Wanted: a gear for the innermost of three shafts in a robot's forearm, the one that turns the tool flange. The shaft is 12.01 mm at the seat. A key 4 mm wide and 14 mm long, standing 1.5 mm out of the shaft, drives it. The pinion has 36 teeth of module 1.5, is 18 mm wide, and runs at 66 mm between centres. A washer on the shaft's end clamps the gear against a spacer ring 18 mm across, and the gear must come off by hand when the shafts are taken apart. Torque peaks at 14.5 N m, in both directions, at about 2,200 rpm in grease. Keys here are allowed 120 MPa. One per robot, 150 a year.

The key decides the width. At peak it carries 14.5 / 0.006 = 2,420 N on 14 × 1.5 mm, which is 115 MPa against the 120 allowed. All 14 mm must therefore bear, and the gear is 16 mm wide to cover the key. That also keeps it within the pinion's 18 mm face.

The tooth count follows from the centres: 88 − 36 = 52. The tooth force is 14.5 / 0.039 = 372 N, which is light for module 1.5.

The bore is 12.02 mm, so 0.01 mm of play lets the gear slide off by hand, while the end clamp holds it in service. Both faces are flat for washer and spacer, so there is no hub.

The material is 16MnCr5, case-hardened and ground after hobbing, because the teeth reverse under load for years. The keyway is broached while the gear is soft.

The model, in CadQuery:

```python
"""Flange gear."""

import math
import cadquery as cq

SLIP = 0.02
KEY_ROOM = 0.3
WRIST_MODULE = 1.5

teeth = 52
length = 16
shaft = 12  # the keyed shaft that it sits on
key_width, key_over = 4, 1.5
thinned = 0.06  # each tooth, in modules
lead = 0.5


def polar(radius, degrees):
    return radius * math.cos(math.radians(degrees)), radius * math.sin(math.radians(degrees))


def half_tooth(module, teeth, radius, backlash):
    """Half the angle, in radians, that a 20 degree involute tooth spans at this radius."""
    pitch, pressure = module * teeth / 2, math.radians(20)
    there = math.acos(min(1, pitch * math.cos(pressure) / radius))
    return (math.pi * module / 2 - backlash) / (2 * pitch) + math.tan(pressure) - pressure - math.tan(there) + there


m, pitch = WRIST_MODULE, WRIST_MODULE * teeth / 2
radii = (pitch - m, pitch, pitch + m)
spans = [math.degrees(half_tooth(m, teeth, r, thinned * m)) for r in radii]

# A tooth on +X, then the others around the rim
rim = cq.Workplane("XY").moveTo(*polar(radii[0], -spans[0]))
for k in range(teeth):
    middle = 360 * k / teeth
    rise, fall = ([polar(r, middle + side * a) for r, a in zip(radii, spans)] for side in (-1, 1))
    root = polar(pitch - 1.25 * m, middle + 180 / teeth)
    rim = (
        rim.threePointArc(rise[1], rise[2])
        .lineTo(*fall[2])
        .threePointArc(fall[1], fall[0])
        .threePointArc(root, polar(radii[0], middle + 360 / teeth - spans[0]))
    )
gear = rim.close().extrude(length)

# Bore with a lead-in at each end
r = (shaft + SLIP) / 2
bore = (
    cq.Workplane("XZ")
    .polyline([(0, 0), (r + lead, 0), (r, lead), (r, length - lead), (r + lead, length), (0, length)])
    .close()
    .revolve(360, (0, 0), (0, 1))
)

keyway = cq.Workplane("XY").box(
    shaft / 2 + key_over + KEY_ROOM, key_width, length, centered=(False, True, False)
)

result = gear.cut(bore).cut(keyway)
```
